- Outermost of five cylindrical heat shields in a 1,150 °C vacuum furnace. 20 a year.
- Datum: furnace axis; y rearward from the door seal; angles from the right, upward.
- Room: radius 532 to 550, y 150 to 1,340.
- The cage outside holds it on 12 spools: 30° + 60°k, y 170 and 1,305; necks 12, grooves at radius 540 to 548.
- Fixed to the cage: 18 mm supports, 35/145/215/325°, y 275 + 190k (six rows); 28 mm posts, 270°, y 370/750/1,130; 60 mm nozzles, 22.5° + 45°k, y 560/940.
- Fixed to the vessel: 48 mm sleeves, 90°, y 275 + 190k; 8 mm probes, 0°, y 590 and 150°, y 370/750/1,130; upright 30 mm posts, x ±80/±240, y 370/750/1,130.
- Growth when hot: shield 2 %, cage 1.2 % from y 750, at times half that.

Four shields stand between this one and the heaters, so stainless steel serves here. It also lets the cylinder be cut flat, rolled and closed by a welded seam. The sheet is 0.5 mm thick, since the shield carries only itself.

Growth shapes everything else. At radius 540.5 the shield grows 10.8 mm and the cage about 6.6, so it moves some 4 mm outward in the spools' grooves. While the cage is only half warm, though, it moves 10.8 − 3.3 = 7.5 mm. Its inside needs some 0.5 mm of play to enter the grooves, which begin at 540, so its outside lies at 541 and has only 7 mm to the flank at 548: it jams on the outer flanks by 0.5 mm. At radius 541 it would jam by 1 mm.

This miss is open. No radius cures it in these grooves, and even a 0.3 mm sheet would have only 8 − 7.5 − 0.3 = 0.2 mm of play, too little for a rolled cylinder over a metre across. The lead engineer has to choose. Either the spools' grooves begin at radius 539 and the shield's radius comes down to 539.5, both at once, which leaves 0.5 mm but thins the spools' lip towards the fourth shield's groove from 2 mm to 1; or the furnace heats more slowly, so that the cage has grown at least 10.8 − 7 + 0.5 = 4.3 mm, not 3.3, by the time the shield is hot, which leaves 0.5 mm too.
 Twelve notches, 12.2 mm wide, keep it centred on the 12 mm necks. They are open at the ends and leave 10 mm beyond each neck for growth in length.

The supports at y 655 have only 0.5 mm of play and hold the shield lengthwise. From there the holes widen. At y 1,225 the shield can outrun a half-warm cage by 570 × (0.02 − 0.006) = 8 mm, so an 18 mm support gets a 34.5 mm hole. Sleeves, probes and upright posts do not move with the cage, so their openings also allow for its travel. Those for the sleeves run from 56 to 75 mm.

CAD program (CadQuery, mm):

```python
"""Fifth shield."""

from math import asin, cos, degrees, hypot, radians, sin, tan
import cadquery as cq

BAND_Y = [275 + 190 * k for k in range(6)]
PROBES = [(0, 590), (150, 370), (150, 750), (150, 1130)]  # angle, y; the first is the over-temperature limit's probe
HEARTH_X = (-240, -80, 80, 240)
HEARTH_Y = (370, 750, 1130)
POST_D = 30
WORK_Y = 750
SUPPORT_ANGLES = (35, 145, 215, 325)
SHIELD_R = 540.5  # the spools' grooves begin at radius 540
SHIELD_THICK = 0.5
SHIELD_GROWTH, CAGE_GROWTH = 0.02, 0.012  # at full heat the hottest stainless shield and the cage grow by these fractions
COOL_SHIELD_Y = (158, 1316)
NOTCH_ROOM = 10
HOT_ROOM = 3
SIDE_PIN_Y = (170, 1305)
NOZZLE_Y = (560, 940)
NOZZLE_D = 60
SPOOL_NOTCH = 12.2
SUPPORT_D = 18
SUPPORT_HEAD_D = 28
PROBE_D = 8
SLEEVE_D = 48


def radial(angle, y=0, r=0):
    """A place on the vessel whose z points outward."""
    c, s = cos(radians(angle)), sin(radians(angle))
    return cq.Workplane(cq.Plane((r * c, y, r * s), (s, 0, -c), (c, 0, s)))


def bore(body, d, r, angle, y):
    return body.cut(radial(angle, y, r - 25).circle(d / 2).extrude(50))


POWER_LINES = [(90, y) for y in BAND_Y]
SUPPORTS = [(a, y) for y in BAND_Y for a in SUPPORT_ANGLES]
GAS_NOZZLES = [(22.5 + 45 * k, y) for y in NOZZLE_Y for k in range(8)]
POSTS = [(x, y) for x in HEARTH_X for y in HEARTH_Y]
BRIDGES = [(270, (a + b) / 2) for a, b in zip(BAND_Y[::2], BAND_Y[1::2])]
ZONE_SEAM = 8


def zone_wall(r, thick, ends, seam, growth):
    """A rolled wall of the hot zone, with room for its growth past what the vessel carries. The cage stands still at its middle, and takes the shields along at the third band."""
    def drift(y):
        return abs(growth * (y - BAND_Y[2]) + CAGE_GROWTH * (BAND_Y[2] - WORK_Y))

    along_y = cq.Plane((0, ends[0], 0), (cos(radians(seam)), 0, -sin(radians(seam))), (0, 1, 0))
    wall = cq.Workplane(along_y).circle(r + thick).circle(r).extrude(ends[1] - ends[0])
    for d, places in ((SLEEVE_D, POWER_LINES), (PROBE_D, PROBES)):
        for angle, y in places:
            wall = bore(wall, d + round(2 * (drift(y) + HOT_ROOM)), r, angle, y)
    for x, y in POSTS:
        slant = asin(x / r)
        d = round((POST_D + 2 * (hypot(growth * x, drift(y)) + HOT_ROOM)) / cos(slant) + thick * abs(tan(slant)))
        wall = bore(wall, d, r, 270 + degrees(slant), y)
    return wall


def side_shield(r):
    """Its notches keep it centred on the spools' necks as it grows; its other openings also allow for a cage at only half its heat."""
    creep = SHIELD_GROWTH - CAGE_GROWTH / 2
    shield = zone_wall(r, SHIELD_THICK, COOL_SHIELD_Y, ZONE_SEAM, SHIELD_GROWTH)
    for d, places in ((SUPPORT_D, SUPPORTS), (SUPPORT_HEAD_D, BRIDGES), (NOZZLE_D, GAS_NOZZLES)):
        for angle, y in places:
            shield = bore(shield, d + 0.5 + round(2 * creep * abs(y - BAND_Y[2])), r, angle, y)

    half = SPOOL_NOTCH / 2
    for y, outward in zip(SIDE_PIN_Y, (-1, 1)):
        for k in range(6):
            notch = (
                radial(30 + 60 * k, y, r - 5)
                .moveTo(-half, -outward * (half + NOTCH_ROOM))
                .lineTo(half, -outward * (half + NOTCH_ROOM))
                .lineTo(half, outward * 50)
                .lineTo(-half, outward * 50)
                .close()
                .extrude(10)
            )
            shield = shield.cut(notch)
    return shield


result = side_shield(SHIELD_R)
```
